- Gives the oil seal of a sprocket hub a hard surface to run on; the axle tube beneath is soft, weldable steel and stands still.
- Datum: the inner end face of the hub's inner taper bearing; distances run inboard.
- The tube's seat is 52.04 mm in diameter and ends at a shoulder 15 mm from the datum. The bearing's thrust passes through this piece to the shoulder.
- A 60 x 80 x 8 lip seal turns with the hub, from 3 to 11 mm; its lip runs at about 5 mm.
- The hub, with seal and bearing in it, is pushed on from the outboard side.
- No oil may pass underneath.
- About 100 rpm straight ahead and twice that in a tight turn; mud outside, gear oil inside.
- 300 a year.

A soft tube would soon be grooved by the lip, and the tube carries too many welds to harden it. A separate ring of C45 solves that: turned from tube, hardened, then ground outside, in the bore and on both ends.

It is 60 mm outside for the seal and 15 mm long, so it fills the space from bearing to shoulder and passes the thrust on. The bore of 52 mm is 0.04 mm smaller than its seat. That press, with retaining compound, stops it turning and closes the way for oil. Even if the tube didn't give at all, the ring would be stretched to only 210,000 x 0.04 / 52 = 160 MPa.

The outboard end narrows to 57 mm over 2 mm, so the lip rides up as the hub goes on. The full diameter begins 3 mm before the lip's place. A 0.5 mm chamfer at the other end of the bore starts it on the seat.

The part in FreeCAD (millimetres):

```python
"""Seal sleeve. z = 0 is the end that the bearing lies against."""

import FreeCAD as App
import Part
from FreeCAD import Vector

HUB_SEAL = (60, 80, 8)
SEAL_SLEEVE = (52, 15)  # bore and length


def section(corners):
    """Half the section of a round piece, from (radius, z) corners."""
    points = [Vector(r, 0, z) for r, z in corners]
    return Part.Face(Part.makePolygon(points + points[:1]))


def sleeve_nose(r):
    """A seal's running face with its lead-in; the end is small enough to touch only the bearing's inner ring."""
    return [(r - 1.5, 0), (r, 2)]


(bore, length), r = SEAL_SLEEVE, HUB_SEAL[0] / 2
sleeve = section(
    [(bore / 2, 0), *sleeve_nose(r), (r, length), (bore / 2 + 0.5, length), (bore / 2, length - 0.5)]
).revolve(Vector(0, 0, 0), Vector(0, 0, 1), 360)

result = sleeve
Part.show(result)
```
